The outer end of a gearmotor's shaft needs a support against chain pull. Measured from the shaft's axis, four posts of 20 mm end in one plane at x ±24, y ±58, each with an M10 screw through it. The bearing is a 6205: 25 mm bore, 52 mm outside, 15 mm wide. Up to 5 kN acts on it along x, either way. The gearbox already fixes the shaft's axis and its endwise position, and this support must not fight either. A chain turns 3 mm behind the posts' end plane. Rubber-jacketed cables cross 70 mm above the axis and rest on the part. It works in a dry, closed hull; 600 a year.

Gearbox and support together could over-constrain the shaft. So the 52 mm seat is H7 and open at both ends, which lets the bearing's outer ring find its place endwise. The four screw holes are 11 mm for M10: the bearing centres the bridge on the shaft first, and then the screws are tightened.

The part is a flat plate, 76 x 140 mm and 15 mm thick, the bearing's own width. Beside the seat 12 mm of metal remains. Even if that strip alone took the 5 kN, as a clamped beam 52 mm long, it would see 5,000 x 52/8 / 360 = 90 MPa, well under 6061-T6's yield. Aluminium keeps the part near 0.32 kg, where steel would weigh almost three times that.

It is laser-cut with the seat undersize and tumbled, as cables lie on its edge. Seat and screw holes are then finished in one set-up. A 0.5 mm chamfer leads the bearing in.

The model, in build123d:

```python
"""Bearing bridge. Its screws are tightened on the bench, once the bearing has centred it on the shaft."""

import math
from build123d import *

CLEAR = {3: 3.4, 4: 4.5, 5: 5.5, 6: 6.6, 8: 9, 10: 11, 12: 13.5, 16: 17.5}  # clearance holes by screw
EDGE = 0.5
MOTOR_PLATE_R = 12
BRIDGE = (76, 140)
BRIDGE_T = 15
BRIDGE_BOLTS = (48, 116)
BRIDGE_BOLT = 10
END_BEARING_D = 52


def grid(width, height, x=0, y=0):
    """The four corners of a hole pattern."""
    return [(x + i * width / 2, y + j * height / 2) for i in (-1, 1) for j in (-1, 1)]


def holes(points, d):
    """Round holes in the sketch that is being drawn."""
    with Locations(*points):
        Circle(d / 2, mode=Mode.SUBTRACT)


def lead_in(piece, d):
    """Chamfers the top edge of the bore d in the piece that is being built."""
    rims = [edge for edge in piece.edges().filter_by(GeomType.CIRCLE) if math.isclose(2 * edge.radius, d)]
    chamfer(max(rims, key=lambda edge: edge.center().Z), EDGE)


with BuildPart() as bridge:
    with BuildSketch():
        RectangleRounded(*BRIDGE, MOTOR_PLATE_R)
        holes([(0, 0)], END_BEARING_D)  # H7 and open at both ends: the gearbox locates the shaft
        holes(grid(*BRIDGE_BOLTS), CLEAR[BRIDGE_BOLT])
    extrude(amount=BRIDGE_T)
    lead_in(bridge, END_BEARING_D)

result = bridge.part
```
